This part holds the pull wires of a powered glove along an index finger and must follow the finger as it bends.

- Datum: the middle joint's axis. The finger is 20 mm thick and bends there by 0 to 100 degrees.
- Two closing wires, 0.53 mm, run along the finger's sides, 11.7 mm from its centre plane and 5.5 mm to the palm side of its axis. One opening wire runs along the back, 12 mm from the axis.
- The wires slide in pieces of tube, 2 mm outside and 1 mm bore, held by this part.
- The closing wires need a longer lever on the joint as it bends.
- It joins two straps 9 mm wide and 2 mm thick on the finger's back: one 25 mm toward the hand, one 23 mm toward the tip.
- Each closing wire carries up to 26 N, and up to 46 N for 2 s.
- A helper fits it on a curled finger. It is washed often.
- 20 a year.

Bending the joint by 100 degrees lengthens the finger's back by about 11 x 1.75 = 19 mm, on a part 48 mm long. Silicone with open diamond cells at 10 mm pitch can follow that; a plain strap would resist more. It is moulded over its tubes, so no guide has to be fitted afterwards.

Four pairs of arms reach round the finger from the back and leave the palm side open, so the part presses on. At the finger's widest line they stand about 0.2 mm inside its surface on each side, and so grip lightly. Three pairs end in closed guides. The pair over the joint is cut open toward the palm, so the wire lifts out and its lever grows. Three guides on the nodes carry the opening wire.

At full bend the wire turns about 50 degrees at each guide next to the joint: 2 x 46 x sin 25 = 39 N. Beside the tube only 1.8 x 3.8 mm of silicone could take it, which would make 5.7 MPa. That is close to the strength of soft silicone. The arm is 3.2 x 3.8 mm at the guide and would carry 39 / 12.2 = 3.2 MPa there, while silicone of Shore A 40 doubles its length at about 1.5 MPa. So silicone arms alone wouldn't hold the closing wires to the finger. Each closed pair therefore has a sling of woven polyester tape, 6 x 0.2 mm, that lies on the finger's back under the strap. Its ends are folded to 3 mm wide, sewn round the pair's two tubes and moulded in. Round a tube the folded tape is 2 + 4 x 0.2 = 2.8 mm across, and the guide is 3.8 mm. The slings lie across the finger, so the cells still stretch along it. The model shows them as one with the silicone, and so only where they cross the back. The tape carries 39 / (6 x 0.2) = 33 MPa, and holds over 80 MPa. It presses on the finger's back with 39 / (10 x 6) = 0.65 MPa for those 2 s, and with 0.37 MPa at 26 N. Beside the arms, where it narrows to 3 mm, that doubles to 1.3 MPa and 0.73 MPa. This can hurt the skin in a long hold. The guides still have to be tested, and with them how long the skin bears a full bend.

CAD program (CadQuery, mm):

```python
"""Index lattice. The origin is on the middle joint's axis; x points to the hand, z to the palm. Drawn with the joint bent by 15 degrees."""

import math
import cadquery as cq

FINGER_R = 10
FLEXION = (90, 100, 70)  # knuckle, middle joint, end joint
CLOSED = 0.15  # share of that flexion at rest
PHALANX = {"Index": (40, 25), "Middle": (42, 29)}
TUBE_D = 2
LINER_LENGTH = 5
RIDGE_D = 3.8
CELL_PITCH = 10
GRIPS = {"Index": 4, "Middle": 5}  # the third pair sits over the middle joint
FIRST_GRIP = 2 * CELL_PITCH  # from the middle joint toward the hand
STRAP_T = 2
NODE_WIDTH, NODE_LENGTH = 9, 4
DIAMOND = (6, 15)  # the opening of a cell, along and across
CELL_WIDTH, GRIP_LENGTH = 26.6, (4.6, 3.8)  # a grip's length at the strap and at the guide
GUIDE_Y, GUIDE_Z = 11.7, 5.5  # the flexor, from the finger's axis
GRIP_INSIDE = (9.2, 10.1)  # at the strap and at the guide: the grips close a little on the finger
SLING_T, SLING_WIDTH = 0.2, (6, 3)  # polyester tape: its width on the finger's back, and folded in the arms
TONGUE_LENGTH = 3  # the thimble's tongue, behind the end joint
LEAN = CLOSED * FLEXION[1] / 2
LATTICE_ROOT = FIRST_GRIP + CELL_PITCH / 2


def on_axis(x):
    """The finger's axis at x, turned as the finger lies there."""
    lean = -math.copysign(LEAN, x) if x else 0.0
    return cq.Location((x, 0, abs(x) * math.tan(math.radians(LEAN))), (0, 1, 0), lean)


def grip_cells(finger):
    return [FIRST_GRIP - k * CELL_PITCH for k in range(GRIPS[finger])]


def lattice_tip(finger):
    """Where the lattice meets the thimble's tongue."""
    return TONGUE_LENGTH - PHALANX[finger][1] * math.cos(math.radians(LEAN)) - (FINGER_R + STRAP_T / 2) * math.sin(math.radians(LEAN))


def lattice_depth(x, under=0):
    """Height of the strap's skin side at x, or of a level so far under it."""
    return abs(x) * math.tan(math.radians(LEAN)) - (FINGER_R + under) / math.cos(math.radians(LEAN))


def back_guides(cells):
    """The extensor's guides, on the nodes between the cells."""
    return [cq.Location((0, 0, lattice_depth(0, STRAP_T))) * on_axis((a + b) / 2) for a, b in zip(cells, cells[1:])]


def side_guides(cells):
    return [cq.Location((0, side * GUIDE_Y, GUIDE_Z)) * on_axis(x) for x in cells if x for side in (1, -1)]


SADDLES = [cq.Location((0, side * GUIDE_Y, GUIDE_Z)) for side in (1, -1)]


def rod(diameter, length, place):
    """A cylinder along the finger, centred on the place."""
    return cq.Solid.makeCylinder(diameter / 2, length, cq.Vector(-length / 2, 0, 0), cq.Vector(1, 0, 0)).moved(place)


def grip(x):
    """On the thumb side of the cell at x."""
    places = (cq.Location((x, 0, lattice_depth(x, STRAP_T / 2))), cq.Location((0, 0, GUIDE_Z)) * on_axis(x))
    sections = [
        cq.Workplane(cq.Plane(place))
        .center(0, (inside + CELL_WIDTH / 2) / 2)
        .rect(length, CELL_WIDTH / 2 - inside)
        .val()
        for place, length, inside in zip(places, GRIP_LENGTH, GRIP_INSIDE)
    ]
    arm = cq.Workplane(obj=cq.Solid.makeLoft(sections, True)).union(
        cq.Workplane(obj=rod(RIDGE_D, GRIP_LENGTH[1], cq.Location((0, GUIDE_Y, GUIDE_Z)) * on_axis(x)))
    )
    if not x:
        arm = arm.cut(cq.Workplane("XY", origin=(0, GUIDE_Y, GUIDE_Z)).rect(20, 20).extrude(10))
    return arm


def sling(x):
    """The tape over the finger's back at x. Its ends go on inside the arms and round the two tubes, where they aren't drawn."""
    back, end = (width / 2 for width in SLING_WIDTH)
    half = [(back, 7), (end, 9.5), (end, FINGER_R + 1)]  # it narrows before it enters the arms
    half += [(-x, y) for x, y in half[::-1]]
    outline = (
        cq.Workplane("XY", origin=(0, 0, -FINGER_R - 1))
        .polyline(half + [(x, -y) for x, y in half[::-1]])
        .close()
        .extrude(FINGER_R + 1)
    )
    tape = (
        cq.Workplane("YZ")
        .circle(FINGER_R + SLING_T / 2)
        .circle(FINGER_R - SLING_T / 2)
        .extrude(SLING_WIDTH[0] / 2, both=True)
        .intersect(outline)
    )
    return cq.Workplane(obj=tape.val().moved(on_axis(x)))


tip = lattice_tip("Index")
root = LATTICE_ROOT
cells = grip_cells("Index")
centres = [(x, 0) for x in cells]

node, arms = (CELL_PITCH - NODE_LENGTH) / 2, [grip(x) for x in cells]
slings = [sling(x) for x in cells if x]  # none at the open pair over the joint
quarter = [(node + 1.4, NODE_WIDTH / 2), (node + 1.4, NODE_WIDTH / 2 + 1.5), (GRIP_LENGTH[0] / 2, CELL_WIDTH / 2)]
half = quarter + [(-x, y) for x, y in quarter[::-1]]
crease = [tip, 0, root] if tip < 0 else [tip, root]

cell = half + [(x, -y) for x, y in half[::-1]]
diamond = [(DIAMOND[0] / 2, -2.2), (DIAMOND[0] / 2, 2.2), (0.7, DIAMOND[1] / 2), (-0.7, DIAMOND[1] / 2),
           (-DIAMOND[0] / 2, 2.2), (-DIAMOND[0] / 2, -2.2), (-0.7, -DIAMOND[1] / 2), (0.7, -DIAMOND[1] / 2)]
outlines = cq.Sketch().push(centres).polygon(cell + cell[:1])
openings = cq.Sketch().push(centres).polygon(diamond + diamond[:1])

profile = (
    cq.Workplane("XZ")
    .polyline([(x, lattice_depth(x, STRAP_T)) for x in crease] + [(x, lattice_depth(x)) for x in crease[::-1]])
    .close()
    .extrude(CELL_WIDTH, both=True)
)
strap = (
    cq.Workplane("XY", origin=((tip + root) / 2, 0, -20))
    .rect(root - tip, NODE_WIDTH)
    .extrude(25)
    .union(cq.Workplane("XY", origin=(0, 0, -20)).placeSketch(outlines).extrude(25))
    .intersect(profile)
)
for arm in arms:
    strap = strap.union(arm).union(arm.mirror("XZ"))
for place in back_guides(cells):
    strap = strap.union(cq.Workplane(obj=rod(RIDGE_D, NODE_LENGTH + 1, place)))
strap = strap.cut(cq.Workplane("XY", origin=(0, 0, -20)).placeSketch(openings).extrude(25))
for tape in slings:
    strap = strap.union(tape)
for place in back_guides(cells) + side_guides(cells) + SADDLES:
    strap = strap.cut(cq.Workplane(obj=rod(TUBE_D, LINER_LENGTH + 1, place)))

result = strap
```
